- Covers the flight electronics on top of a drone's hub, including a satellite receiver that must see the sky through it.
- Datum: hub centre, on the hub plate's top face.
- Inside: wiring bows out to 67 mm radius at 41 mm height. The satellite receiver's top is 79 mm up.
- Fixing points: four M3 nuts in the plate at 77.5 mm radius, 90° apart.
- Outside: a battery in a soft bag stands on each side, its inner face about 74 mm from the centre line. It rests on 5 mm pads that begin 85 mm out.
- Wind, dust, sun and knocks in handling; removed for service.
- 300 a year.

The cover must pass radio signals, which rules out metal and carbon. ABS does, and survives knocks, but plain ABS turns brittle in the sun. The sheet must therefore be ABS with an ASA cap layer, which goes outside. At 300 a year, vacuum forming over a plug costs far less to tool than moulding something this deep.

The wiring sets the width. Inside, the dome is about 70 mm in radius at the height of the bows, leaving 3 mm. Outside, the skirt is 73.6 mm at its foot, just inside the batteries. It has 3° of draft so that it leaves the plug.

A ball of 71.5 mm radius closes the top at 109 mm, well above the receiver. Forming stretches the sheet to about 2.6 times its area, so 3 mm stock ends near 1.1 mm on average. The crown touches the plug first and stays thicker, and the skirt ends thinner; blowing the sheet into a bubble before the plug rises evens this out.

The flange reaches 81.5 mm, short of the battery pads. It is thin enough to lie beneath the batteries with low-headed screws.

The part in FreeCAD (millimetres):

```python
"""Dome."""

import math
import FreeCAD as App
import Part
from FreeCAD import Vector

M3_FREE = 3.4
NOSE = 240  # the way it flies
DOME_R, DOME_H, DOME_WALL, DOME_FLANGE_R, DOME_SCREW_R, DOME_DRAFT = 71.5, 109, 1.1, 81.5, 77.5, 3
SQUARE_ANGLES = [NOSE + 45 + 90 * k for k in range(4)]  # of the dome's screws


def around(points, angles):
    """The points, turned about the origin to each angle."""
    return [(x * math.cos(a) - y * math.sin(a), x * math.sin(a) + y * math.cos(a)) for a in map(math.radians, angles) for x, y in points]


DOME_SCREWS = around([(DOME_SCREW_R, 0)], SQUARE_ANGLES)


def solid_dome(inset=0):
    """The solid dome: a ball on a drafted skirt, which runs down to the flange's underside."""
    r, centre, a = DOME_R - inset, DOME_H - DOME_R, math.radians(DOME_DRAFT)
    shoulder = (r * math.cos(a), centre + r * math.sin(a))
    skirt = Part.makeCone(shoulder[0] + shoulder[1] * math.tan(a), shoulder[0], shoulder[1])
    ball = Part.makeSphere(r, Vector(0, 0, centre), Vector(0, 0, 1), DOME_DRAFT, 90, 360)
    return skirt.fuse(ball)


outside, inside = solid_dome(), solid_dome(DOME_WALL)
flange = Part.makeCylinder(DOME_FLANGE_R, DOME_WALL)  # screwed flange
part = outside.fuse(flange).removeSplitter()
part = part.cut(inside)
part = part.cut([Part.makeCylinder(M3_FREE / 2, DOME_WALL, Vector(x, y, 0)) for x, y in DOME_SCREWS])

result = part.removeSplitter()
Part.show(result)
```
